A slider in a gripper's head runs down two upright pins as the jaws close. It needs a soft stop at each pin, so that empty jaws do not hammer their drive.

- The pin is 8 mm in diameter and stands on a flat aluminium shoulder, in a round bay of 14 mm. The bay is walled only on its outer side. On the inner side the shoulder ends 5.5 mm from the pin's axis, at an 18 mm bore, in which a bronze bush stands 0.3 mm below the shoulder.
- The slider's ear, 13 mm in diameter, comes down around the pin. With the jaws parallel its underside is 3.8 mm above the shoulder.
- It must travel at least 1.5 mm further before it touches, and must be held at least 1.4 mm off the shoulder.
- Each stop takes 0.53 kN at rest, after an arrival at about 105 mm/s.
- Grease, 5 to 60 °C. The stop must stay in place without attention.
- 2,000 a year.

A flat washer does the whole job, and it can be die-cut from rubber strip with a simple steel-rule tool. NBR stands up to the grease.

Thickness follows from the travel. At 2 mm the slider moves 3.8 − 2 = 1.8 mm past parallel before it touches, and the rubber may give 0.6 mm before the 1.4 mm limit. The outside diameter of 13 mm matches the ear. Stretched on the pin it grows to 13.2 mm, which leaves 0.4 mm to the bay's wall. Squeezed by half a millimetre, the rubber needs a circle of 14.5 mm, so it meets the wall and bulges on toward the open side. There the ring also overhangs the bore by 1 mm, with some 4% of its area; the impact test must show whether the bore's edge cuts it.

Under 0.53 kN the ring of 82 mm² carries 6.4 MPa, which calls for a hard grade, 90 Shore A. I expect it to give half a millimetre at most; that is to be tested with the impact.

The 7.7 mm hole stretches over the 8 mm pin and grips it, so no glue or groove is needed.

The part in OpenSCAD (millimetres):

```openscad
// Closing buffer.

$fn = 96;

BUFFER_T = 2;
CLOSING_BUFFER_OD = 13;  // stretched over the guide pins
CLOSING_BUFFER_ID = 7.7;

eps = 0.01;

difference() {
    cylinder(d = CLOSING_BUFFER_OD, h = BUFFER_T);
    translate([0, 0, -eps])
        cylinder(d = CLOSING_BUFFER_ID, h = BUFFER_T + 2 * eps);
}
```
